Design the lower leaf of a prosthetic heel. It hangs under a steel leaf whose last 42 mm are flat, and its free end lands in a pocket at the back of the foot.

Take the front end of that flat as datum and measure along it. Two M4 screws come down 12 mm behind the datum, 20 mm apart, into threaded sleeves 8 mm in diameter. The free end's underside belongs 100 mm behind the datum and 35 mm below your leaf's own underside there, pointing 36 degrees down from the flat. The pocket takes a straight end 24 mm wide. The foot's cover leaves 45 mm of width.

A rubber block between this leaf and the ankle carries most of a heel strike. The end therefore sinks only about 5 mm at 1100 N and 10 mm at the 2240 N proof load. It cycles once a second, in sweat. 200 a year.

Because the rubber block sets the travel, this leaf is sized by how far it is bent, not by the full load. From screws to tip it is 98 mm long. If it made all the travel itself, 2.5 mm of steel would see 1.5 × 190 000 × 2.5 × 5 / 98² = 370 MPa, and twice that at proof. Hard 301 strip yields at 965 MPa and resists sweat. At 3.5 mm the proof travel would already pass yield.

The blank is laser-cut, rolled and tumbled, which needs no tool. It has 32 mm of straight under the upper leaf, a 36 degree bend of 60 mm inner radius and 40 mm of straight to the tip. The wide radius suits rolling hard strip.

The leaf is 36 mm wide. Corners of 6 mm radius at the rear leave the 24 mm straight end that the pocket wants. Two 8.2 mm holes clear the sleeves.

The part in FreeCAD (millimetres):

```python
"""Heel spring."""

import FreeCAD as App
import Part
from FreeCAD import Vector

LEAF_CORNER = 5
HEEL_T = 2.5
HEEL_RUNS = [32, (-36, 60), 40]
HEEL_W, HEEL_CORNER, HEEL_SCREW_X, HEEL_SCREW_Y = 36, 6, 12, 10
SLEEVE_HOLE_D = 8.2

root_length, (bend_angle, bend_r), tip_length = HEEL_RUNS


def leaf_frame(angle):
    """The place on the leaf's underside where it has turned by angle, x along it."""
    return App.Placement(Vector(root_length, 0, 0), App.Rotation(Vector(0, 1, 0), -angle), Vector(0, 0, -bend_r))


def spot(frame, x, z=0):
    """A point of a frame, on the near side of the leaf."""
    return frame.multVec(Vector(x, -HEEL_W / 2, z))


root = App.Placement()
middle = leaf_frame(bend_angle / 2)
tip = leaf_frame(bend_angle)

side = Part.Wire([
    Part.LineSegment(spot(root, 0), spot(root, root_length)).toShape(),
    Part.Arc(spot(root, root_length), spot(middle, 0), spot(tip, 0)).toShape(),
    Part.LineSegment(spot(tip, 0), spot(tip, tip_length)).toShape(),
    Part.LineSegment(spot(tip, tip_length), spot(tip, tip_length, HEEL_T)).toShape(),
    Part.LineSegment(spot(tip, tip_length, HEEL_T), spot(tip, 0, HEEL_T)).toShape(),
    Part.Arc(spot(tip, 0, HEEL_T), spot(middle, 0, HEEL_T), spot(root, root_length, HEEL_T)).toShape(),
    Part.LineSegment(spot(root, root_length, HEEL_T), spot(root, 0, HEEL_T)).toShape(),
    Part.LineSegment(spot(root, 0, HEEL_T), spot(root, 0)).toShape(),
])
spring = Part.Face(side).extrude(Vector(0, HEEL_W, 0))

# Round the corners of both ends
root_corners = [e for e in spring.Edges if abs(e.Length - HEEL_T) < 1e-4 and e.CenterOfMass.x < 1e-4]
spring = spring.makeFillet(LEAF_CORNER, root_corners)
tip_corners = [e for e in spring.Edges if abs(e.Length - HEEL_T) < 1e-4 and e.CenterOfMass.x > tip.Base.x + HEEL_T]
spring = spring.makeFillet(HEEL_CORNER, tip_corners)

for y in (-HEEL_SCREW_Y, HEEL_SCREW_Y):
    spring = spring.cut(Part.makeCylinder(SLEEVE_HOLE_D / 2, HEEL_T + 2, Vector(HEEL_SCREW_X, y, -1)))

result = spring
Part.show(result)
```
